- Keeps the lift gear and its pinion down in the pedestal of an ellipsometer's wafer stage. Datum: gear axis, and z = 0 on the pedestal's ledge.
- Pedestal: a Ø82 recess, 3 mm deep, surrounds the ledge. The ledge is open inside Ø54, and over the pinion by Ø16, centred 31.5 mm from the axis. It has four M3 threads on Ø72, the nearest 45° from the pinion.
- Bronze gear: teeth from Ø48.65 to Ø51.8, tops at z −0.2. Its Ø47.97 hub turns and rises through the part.
- Pinion: Ø14, top at z −0.2.
- A Ø87 ring turns above, its underside at z +3.3.
- A hand's 130 N on a ring handle, 76 mm out, tips the gear on its foot at 22.6 mm radius. The teeth opposite then push up with about 145 N.
- Greased teeth, clean room air; 30 a year.

The part is a lid that the gear may rub on, in the 3.3 mm between ledge and turning ring. A flat ring 3 mm thick fills the recess and leaves 0.3 mm under the moving part. Its four M3 screws are countersunk for the same reason: a raised head would catch the ring.

The Ø48.5 bore clears the hub by 0.26 mm a side, yet still covers the teeth down to their roots. At Ø81.9 the ring drops into its recess and also closes the pinion's opening.

The teeth push it up off its ledge, so only the screws hold it. Midway between two of them, 51 mm apart, 145 × 51/4 = 1,850 N mm bends a section 16.7 wide and 3 thick: about 74 MPa.

Stainless steel 304 stands the rubbing of bronze teeth and needs no coating that could wear off. It is turned from hollow bar, which saves boring out the middle, and then drilled.

The part in CadQuery (millimetres):

```python
"""Gear retainer."""

import cadquery as cq

CLEARANCE = {2: 2.4, 2.5: 2.9, 3: 3.4, 4: 4.5, 5: 5.5, 6: 6.6, 8: 9}
SUNK_HEAD = 2.24  # ISO 10642, times the thread
RUN = 0.05
PEDESTAL_SCREW_R = 36
CORNERS = (45, 135, 225, 315)
GEAR_HUB = 48
RETAINER_D = 82
RETAINER_T = 3

retainer = (
    cq.Workplane("XY")
    .circle(RETAINER_D / 2 - RUN)
    .circle((GEAR_HUB + 0.5) / 2)
    .extrude(RETAINER_T)
    .faces(">Z")
    .workplane(origin=(0, 0, 0))
    .polarArray(PEDESTAL_SCREW_R, CORNERS[0], 360, len(CORNERS))
    .cskHole(CLEARANCE[3], SUNK_HEAD * 3, 90)
)

result = retainer
```
